We need 600 a year of the piece that joins a quadcopter's arm to its two decks. Datum: the arm's axis where it crosses the decks' edge, x outward.

The decks lie 17.5 mm above and below the axis; the upper is 2 mm thick, the lower 2.5. Both have 2.7 mm holes at x -5.5 and -31.5, y ±14.5, and a seat 20 mm along x by 18 mm, R3 corners, 1 mm deep, centred at x -18.5. The upper deck has a 12 mm wire hole there too.

The arm is a carbon tube, 20 mm f7 outside and 16 mm inside. It ends at x -8.3 and has a 2.55 mm hole in its top wall at x 11. Motor leads fill its bore and go on into the body and up through the wire hole. The motor lifts with 50 N at x 258 and twists the tube with 2 N m. Owners change the tube outdoors, with the decks closed. Anything beside the tube goes on the left, seen from the body.

The lift makes 50 x 258 = 12.9 N m at the deck edge, so the tube needs a long seat: 30 mm, bored H7, partly in the block and partly in a collar 21.5 mm long outside the decks. The collar is 25 mm across, slit 1.5 mm on the left and closed by two M2.5 screws from below. Another M2.5 thread, on top at x 11, takes the screw that enters the tube's hole and fixes depth and angle. All three can be reached with the decks closed.

It is milled from 6061-T6 bar and anodised; 600 a year don't pay for a casting die. The block fills the 35 mm between the decks, and a 0.9 mm key on each end fits the seats with 0.05 mm a side. Pockets 5 mm deep in both cheeks save about 22 g, and the deck screws' threads run out into them, so no tap works blind. Behind the tube an 18 mm way leads the wires on.

The model, in FreeCAD:

```python
"""Left socket."""

import math

import FreeCAD as App
import Part
from FreeCAD import Vector

LEFT = 1
THREAD = 2.5
CLEARANCE = 2.7
TUBE_D = 20
COLLAR_D = 25
COLLAR_BORE = TUBE_D  # bored H7
CABLE_WAY_D = 18  # behind the shoulder that stops the tube
LEAD_IN = 0.5
LUG_REACH = 17.5
LUG_T = 8
LUG_BLEND = 5.5
SPOT_FACE_D = 5
SLIT = 1.5
PINCH_Y = 15
SOCKET_L, SOCKET_W, SOCKET_H = 36, 34, 35
SOCKET_COLLAR_L = 21.5
SOCKET_LUG_L = 17
SOCKET_PINCH_PITCH = 9
SOCKET_LOCATE_X = 11
SOCKET_SLIT_X = 1.5  # where the slit ends
SOCKET_GRIP = 30
DECK_SCREW_X = (-5.5, -31.5)
DECK_SCREW_Y = 14.5
WIRE_HOLE_X, WIRE_HOLE_D = -18.5, 12
POCKET_DEPTH = 5
POCKET_R = 1.6
WIDE_POCKET_X = (-24.5, -2.5)
WIDE_POCKET_H = 30
SCREW_PAD_L, SCREW_PAD_H = 6, 2  # thickens the flange under the outer screws
NARROW_POCKET_L, NARROW_POCKET_H = 6.5, 28
RELIEF_W, RELIEF_H, RELIEF_R = 21, 4.5, 5.5  # in the outer face, above and below the collar
RELIEF_DEPTH = 4
CABLE_MOUTH = 1  # chamfer where the leads leave for the body
SEAT_L = 20
SEAT_W = 18
SEAT_R = 3
KEY_H, KEY_PLAY, KEY_CHAMFER = 0.9, 0.1, 0.3
SOCKET_LUG_X = SOCKET_COLLAR_L - SOCKET_LUG_L / 2
DECK_SCREWS = [(x, side * DECK_SCREW_Y) for x in DECK_SCREW_X for side in (1, -1)]
SOCKET_PINCH_XS = [SOCKET_LUG_X + side * SOCKET_PINCH_PITCH / 2 for side in (-1, 1)]

X, Y, Z = Vector(1, 0, 0), Vector(0, 1, 0), Vector(0, 0, 1)


def polygon(points):
    return Part.Face(Part.makePolygon(points + points[:1]))


def round_along(solid, axis, radius):
    """Fillet the edges of a prism that run along an axis."""
    edges = [e for e in solid.Edges if abs(e.tangentAt(e.FirstParameter).dot(axis)) > 0.999]
    return solid.makeFillet(radius, edges)


def clamp_section(hand):
    """A collar with its lugs, across the tube: y and z."""
    r, t = COLLAR_D / 2, LUG_T / 2
    centre = Vector(0, math.sqrt((r + LUG_BLEND) ** 2 - (t + LUG_BLEND) ** 2), t + LUG_BLEND)
    on_collar = centre * (r / (r + LUG_BLEND))
    on_lug = Vector(0, centre.y, t)
    middle = centre + ((on_collar + on_lug) * 0.5 - centre).normalize() * LUG_BLEND
    tip = Vector(0, LUG_REACH, t)

    def at(point, side):
        return Vector(0, hand * point.y, side * point.z)

    curves = [
        Part.Arc(at(on_collar, 1), Vector(0, -hand * r, 0), at(on_collar, -1)),
        Part.Arc(at(on_collar, -1), at(middle, -1), at(on_lug, -1)),
        Part.LineSegment(at(on_lug, -1), at(tip, -1)),
        Part.LineSegment(at(tip, -1), at(tip, 1)),
        Part.LineSegment(at(tip, 1), at(on_lug, 1)),
        Part.Arc(at(on_lug, 1), at(middle, 1), at(on_collar, 1)),
    ]
    return Part.Face(Part.Wire([c.toShape() for c in curves]))


def tube_seat(grip, beyond):
    """Half the section of a collar's bore, from its mouth along +x: lead-in, seat, shoulder, cable way."""
    r, way_r, end = COLLAR_BORE / 2, CABLE_WAY_D / 2, grip + beyond
    return polygon([
        Vector(0, 0, 0),
        Vector(end, 0, 0),
        Vector(end, way_r + CABLE_MOUTH, 0),
        Vector(end - CABLE_MOUTH, way_r, 0),
        Vector(grip, way_r, 0),
        Vector(grip, r, 0),
        Vector(LEAD_IN, r, 0),
        Vector(0, r + LEAD_IN, 0),
    ])


def pinch_hole():
    """Upper lug tapped, lower lug cleared, and a spot face in each blend."""
    tapped = Part.makeCylinder(THREAD / 2, LUG_T / 2)
    cleared = Part.makeCylinder(CLEARANCE / 2, LUG_T / 2, Vector(0, 0, -LUG_T / 2))
    upper = Part.makeCylinder(SPOT_FACE_D / 2, LUG_T, Vector(0, 0, LUG_T / 2))
    lower = Part.makeCylinder(SPOT_FACE_D / 2, LUG_T, Vector(0, 0, -LUG_T * 3 / 2))
    return tapped.multiFuse([cleared, upper, lower])


def cheek_pockets(y):
    """The two pockets in a socket's cheek, from y towards +y."""
    inner, outer = WIDE_POCKET_X
    step, high = outer - SCREW_PAD_L, WIDE_POCKET_H / 2
    upper = [(outer, high - SCREW_PAD_H), (step, high - SCREW_PAD_H), (step - SCREW_PAD_H, high), (inner, high)]
    points = upper + [(x, -z) for x, z in reversed(upper)]
    wide = polygon([Vector(x, y, z) for x, z in points]).extrude(Y * POCKET_DEPTH)
    narrow = Part.makeBox(NARROW_POCKET_L, POCKET_DEPTH, NARROW_POCKET_H,
                          Vector(DECK_SCREW_X[1] - NARROW_POCKET_L / 2, y, -NARROW_POCKET_H / 2))
    return [round_along(pocket, Y, POCKET_R) for pocket in (wide, narrow)]


def face_reliefs():
    """The two reliefs in a socket's outer face, which run out through its top and bottom."""
    reliefs = []
    for side in (1, -1):
        z = side * (SOCKET_H / 2 - RELIEF_H + RELIEF_W / 2)
        relief = Part.makeBox(RELIEF_DEPTH, RELIEF_W, RELIEF_W,
                              Vector(-RELIEF_DEPTH, -RELIEF_W / 2, z - RELIEF_W / 2))
        reliefs.append(round_along(relief, X, RELIEF_R))
    return reliefs


def deck_key():
    length, width, top = SEAT_L - KEY_PLAY, SEAT_W - KEY_PLAY, SOCKET_H / 2 + KEY_H
    key = Part.makeBox(length, width, 2 * top, Vector(WIRE_HOLE_X - length / 2, -width / 2, -top))
    key = round_along(key, Z, SEAT_R)
    ends = [e for e in key.Edges if abs(e.CenterOfMass.z) > top - 0.001]
    return key.makeChamfer(KEY_CHAMFER, ends)


hand = LEFT

block = Part.makeBox(SOCKET_L, SOCKET_W, SOCKET_H, Vector(-SOCKET_L, -SOCKET_W / 2, -SOCKET_H / 2))
for relief in face_reliefs():
    block = block.cut(relief)
block = block.fuse(deck_key())

lug_start = SOCKET_COLLAR_L - SOCKET_LUG_L
collar = Part.makeCylinder(COLLAR_D / 2, lug_start, Vector(0, 0, 0), X)
clamp = clamp_section(hand).translated(X * lug_start).extrude(X * SOCKET_LUG_L)
block = block.fuse(collar.fuse(clamp).removeSplitter()).removeSplitter()

# Tube seat, and behind it the cable way, open to the body at its full width
way_l = SOCKET_L + SOCKET_COLLAR_L - SOCKET_GRIP
bore = tube_seat(SOCKET_GRIP, way_l).revolve(Vector(0, 0, 0), X, 360)
bore.Placement = App.Placement(Vector(SOCKET_COLLAR_L, 0, 0), App.Rotation(Z, 180))
block = block.cut(bore)
block = block.cut(Part.makeCylinder(WIRE_HOLE_D / 2, SOCKET_H, Vector(WIRE_HOLE_X, 0, 0)))

for y in (-SOCKET_W / 2, SOCKET_W / 2 - POCKET_DEPTH):
    for pocket in cheek_pockets(y):
        block = block.cut(pocket)

# Threads for both plates, which run out into the pockets
for x, y in DECK_SCREWS:
    block = block.cut(Part.makeCylinder(THREAD / 2, 2 * SOCKET_H, Vector(x, y, -SOCKET_H)))

# Clamp: locating screw, pinch screws and slit
block = block.cut(Part.makeCylinder(THREAD / 2, COLLAR_D, Vector(SOCKET_LOCATE_X, 0, 0)))
for x in SOCKET_PINCH_XS:
    block = block.cut(pinch_hole().translated(Vector(x, hand * PINCH_Y, 0)))

slit_r, slit_end = SLIT / 2, SOCKET_SLIT_X + SOCKET_COLLAR_L
upper_start, lower_start = [Vector(SOCKET_SLIT_X + slit_r, 0, side * slit_r) for side in (1, -1)]
upper_end, lower_end = [Vector(slit_end, 0, side * slit_r) for side in (1, -1)]
slit = Part.Wire([
    Part.Arc(upper_start, Vector(SOCKET_SLIT_X, 0, 0), lower_start).toShape(),
    Part.LineSegment(lower_start, lower_end).toShape(),
    Part.LineSegment(lower_end, upper_end).toShape(),
    Part.LineSegment(upper_end, upper_start).toShape(),
])
block = block.cut(Part.Face(slit).extrude(Y * (hand * LUG_REACH)))

result = block.removeSplitter()
Part.show(result)
```
